A micro servo in a toy swings a crosswise shaft through a pair of small bevel gears, and this is the one on the servo. The axes cross at right angles, and from that crossing point the servo's face lies 7.8 mm away, with a ten-tooth spline, 2.9 mm across, standing 2.2 mm out of it. The mating gear is PA6, with module 0.5, 18 teeth to the full circle, a 20 degree pressure angle and a ratio of one to one; a spring of 6.8 mm diameter is wound round the crosswise shaft right in front of this gear and must not be touched. It passes 10 N mm in normal use and about 18 at worst, back and forth over 110 degrees, 200,000 pieces a year.

At one to one and module 0.5 the pitch diameter is 9 mm, and the worst torque puts 18 / 3.9 = 4.6 N on the teeth. Moulded acetal carries that, holds its size and runs well on PA6.

The teeth are 1.8 mm wide and taper toward the crossing point. They are thinned for 0.18 mm of backlash in the pair, so a small error in the servo's position doesn't jam it. All 18 teeth are there although the swing uses fewer, so it doesn't matter which part of the rim faces the other gear.

The hub reaches back to 0.2 mm from the servo's face and so takes nearly the whole spline. Its socket is 0.02 mm tight all round for a press fit, with about 0.9 mm of wall outside. The front is dished to 4 mm from the crossing point, which leaves 0.6 mm to the spring in the middle and a little over 0.3 mm near the dish's rim.

The model, in CadQuery:

```python
"""Pinion."""

import math
import cadquery as cq

MODULE = 0.5
TEETH = 18
FACE = 1.8
BACKLASH = 0.18
PITCH_R = MODULE * TEETH / 2
SERVO_DOME = 14.5
SERVO_Y, SPLINE_D, SPLINE_L = -22.3, 2.9, 2.2


def steps(a, b, n):
    return [a + (b - a) * k / n for k in range(n + 1)]


def bevel_tooth():
    """One tooth of a mitre gear whose cone points up to the origin: the involute of the back cone, shrinking toward the apex."""
    cone = PITCH_R * math.sqrt(2)
    base, alpha = cone * math.cos(math.radians(20)), math.radians(20)
    involute = lambda a: math.tan(a) - a
    half = lambda r: (math.pi * MODULE - BACKLASH) / 4 / cone + involute(alpha) - involute(math.acos(base / r))
    flank = [(r * math.cos(half(r)) - cone, r * math.sin(half(r))) for r in steps(base + 0.02, cone + 0.9 * MODULE, 4)]
    foot = (-1.25 * MODULE - 0.2, flank[0][1] + 0.03)
    tooth = cq.Workplane(cq.Plane(origin=(PITCH_R, 0, -PITCH_R), xDir=(1, 0, 1), normal=(-1, 0, 1)))
    for offset, size in ((0, 1), (FACE, 1 - FACE / cone)):
        left, right = ([(h * size, side * t * size) for h, t in flank] for side in (1, -1))
        low = [(foot[0] * size, side * foot[1] * size) for side in (1, -1)]
        tooth = (
            tooth.workplane(offset=offset)
            .moveTo(*low[0])
            .lineTo(*left[0])
            .spline(left[1:], includeCurrent=True)
            .lineTo(*right[-1])
            .spline(right[-2::-1], includeCurrent=True)
            .lineTo(*low[1])
            .close()
        )
    return tooth.loft(ruled=True)


def root_cone():
    """(radius, z) along a mitre gear's root cone, from its toe to just behind its heel."""
    r, z = PITCH_R - 1.25 * MODULE / math.sqrt(2), -PITCH_R - 1.25 * MODULE / math.sqrt(2)
    toe = 1 - (FACE + 0.15) / (PITCH_R * math.sqrt(2))
    return [(r * toe, z * toe), (r * 1.025, z * 1.025)]


def spline_section(grow=0):
    """The servo's ten-tooth output spline."""
    return [((SPLINE_D / 2 - 0.25 * (k % 4 > 1) + grow) * math.cos(a), (SPLINE_D / 2 - 0.25 * (k % 4 > 1) + grow) * math.sin(a))
            for k, a in enumerate(steps(0, 2 * math.pi, 40)[:-1])]


back = SERVO_Y + SERVO_DOME + 0.2
pinion = (
    cq.Workplane("XZ")
    .polyline([(0.7, -4), (2.2, -4), *root_cone(), (3.7, -5.7), (2.4, -5.7), (2.35, back), (0.7, back)])
    .close()
    .revolve(360, (0, 0), (0, 1))
)

tooth = bevel_tooth()
for k in range(TEETH):
    pinion = pinion.union(tooth.rotate((0, 0, 0), (0, 0, 1), 360 / TEETH * k))

socket = (
    cq.Workplane("XY", origin=(0, 0, back - 1))
    .polyline(spline_section(-0.02))
    .close()
    .extrude(SPLINE_L + 0.8)
)
lead_in = cq.Solid.makeCone(SPLINE_D / 2 + 0.2, SPLINE_D / 2 - 0.3, 0.5, cq.Vector(0, 0, back - 0.1))

result = pinion.cut(socket).cut(cq.Workplane(obj=lead_in))
```
